Design the support for a fan of about 3.6 kg that turns at up to 1500 rpm above a filter. Take the motor's axis and its seating plane as datum. The motor has a 140 mm base with four M5 threads on a 100 mm circle, at 45° to the casing's sides. The casing's side walls are 1 mm stainless, 573 mm apart inside, with holes for 4 mm rivets 13 mm below the seat, at -85, 0 and 85 mm along the casing. The plenum's middle lies 17.5 mm along from the axis. Below, two upright edges of the filter's seat, 226 mm either side of the axis, end 26 mm under the seat and may push up with 450 N each. Air must pass at both ends. Yearly need: 600.

Stiffness governs, because the fan's 25 Hz must stay below the deck's own frequency. I choose 2 mm 304, laser cut and folded down 26 mm on all four edges. My estimate for the lowest mode is 37 Hz, to be tested with the fan on.

The 26 mm is also the distance to the filter seat's edges, so the flanges bear on them directly. With 450 N a side, 61 mm from the wall, the deck sees 27 Nm; the folded section of about 18,500 mm⁴ then carries 34 MPa.

The deck is 265 mm long, centred on the plenum, so equal openings remain at both ends. The motor holes stay on the fan's axis, 17.5 mm off the deck's middle. The side flanges take three rivets each, in 4.2 mm holes, and the motor's screws pass 5.5 mm holes.

The part in OpenSCAD (millimetres):

```openscad
// Fan deck. With the fan on it, its lowest mode is estimated at 37 Hz, over the 25 Hz of top speed.
// The origin lies on the motor's axis, 158 below its seat.

$fn = 96;

WIDTH = 575;
SIDE = WIDTH / 2;
THIN = 1;
THICK = 2;
OUTLET_X = 17.5;
CLEAR_5 = 5.5;
RIVET = 4;
JIG_PLAY = 0.2;  // lets the rivet holes in deck and wall line up
DECK_RIVET_Z = 145;
DECK_RIVET_PITCH = 85;
DECK_Z = 158;
DECK_W = 265;
DECK_H = 26;
MOTOR_PCD = 100;
BOTH = [-1, 1];

// A block with its top on y = 0 and its two upper corners rounded.
module rounded_top(width, height, r) {
    hull() {
        for (s = BOTH)
            translate([s * (width / 2 - r), -r]) circle(r);
        translate([-width / 2, -height]) square([width, height - r]);
    }
}

// A sheet with a square bend and a leg at each side.
module channel(width, height, t) {
    difference() {
        rounded_top(width, height, 2 * t);
        translate([0, -t]) rounded_top(width - 2 * t, height, t);
    }
}

// What a hole takes out of the sheet at a fastener's place.
module punch(d) {
    cylinder(d = d, h = 10, center = true);
}

module ring_of(pcd, count) {
    for (k = [0 : count - 1])
        rotate([0, 0, 45 + 360 * k / count]) translate([pcd / 2, 0, 0]) children();
}

module deck_rivets() {
    for (s = BOTH, k = [-1, 0, 1])
        translate([k * DECK_RIVET_PITCH, s * SIDE, DECK_RIVET_Z]) rotate([90, 0, 0]) children();
}

module motor_screws() {
    translate([0, 0, DECK_Z - THICK]) ring_of(MOTOR_PCD, 4) children();
}

// Its top lies on z = 0, and its four edges are folded down.
module pan(length, width, side, end, t) {
    rotate([90, 0, 90])
        linear_extrude(length - 4 * t, center = true) channel(width, side, t);
    rotate([90, 0, 0])
        linear_extrude(width - 4 * t, center = true) channel(length, end, t);
}

module deck() {
    difference() {
        translate([OUTLET_X, 0, DECK_Z])
            pan(DECK_W, WIDTH - 2 * THIN, DECK_H, DECK_H, THICK);
        deck_rivets() punch(RIVET + JIG_PLAY);
        motor_screws() punch(CLEAR_5);
    }
}

deck();
```
